Each of a cabinet's four sheet-steel doors needs something inside to stop its 624 x 2,043 mm face from bowing when pushed, so 800 are wanted a year. The door's skin is 2 mm thick and its rims leave 23 mm of depth behind it; hinge blocks and latch parts need the last 80 mm at top and bottom. A 50 N push at mid-height should move the part by no more than 10 mm on its own. It also carries the door's earthing point: an M6 stud, 16 mm long, pressed into a 6 mm hole at 434 mm below the door's middle and pointing inward.

I choose a channel, because it gets depth from thin sheet and has a flat web to spot weld to the skin. It is 2 mm mild steel, laser cut and folded twice, and coated with the door while the earthing point is kept bare.

The web is 50 wide and the legs reach 20, inside the 23 available. The section has about 6,160 mm⁴; a 50 mm strip of flat sheet has 33. Over its length of 1,843.5, a 50 N push gives 50 x 1,843.5³ / (48 x 210,000 x 6,160) = 5 mm, before the skin helps. That length leaves 100 free at each end of the door.

The earth stud sits in the web, 434 below the middle. It ends 16 above the web's underside, so the 20 mm legs stand higher than its tip.

CAD program (OpenSCAD, mm):

```openscad
// Stiffener. A channel welded inside each door, with a hole for the earth stud

$fn = 96;

HEIGHT = 2190;
BASE = 70;
TUBE = 40;
DECK = BASE + TUBE;
SKIN = 2;   // sheet of the outer panels
EDGE = 30;  // their rim
GAP = 4;
THRUST = 2.5;
DOOR_Z = [DECK + THRUST, HEIGHT - EDGE - GAP];
DOOR_H = DOOR_Z[1] - DOOR_Z[0];
DOOR_MID = (DOOR_Z[0] + DOOR_Z[1]) / 2;
EARTH_Z = 700;

length = DOOR_H - 200;
eps = 0.01;

// Rectangle standing on the x axis, with its two lower corners rounded
module round_bottom(width, depth, r) {
    hull() {
        for (x = [-1, 1])
            translate([x * (width / 2 - r), r])
                circle(r);
        translate([-width / 2, r])
            square([width, depth - r]);
    }
}

module inside() {
    translate([0, SKIN])
        round_bottom(50 - 2 * SKIN, 20, SKIN);
}

module earth_hole() {
    translate([0, -eps, EARTH_Z - DOOR_MID])
        rotate([-90, 0, 0])
            cylinder(d = 6, h = SKIN + 2 * eps);
}

module channel() {
    difference() {
        linear_extrude(length, center = true)
            difference() {
                round_bottom(50, 20, 2 * SKIN);
                inside();
            }
        earth_hole();
    }
}

channel();
```
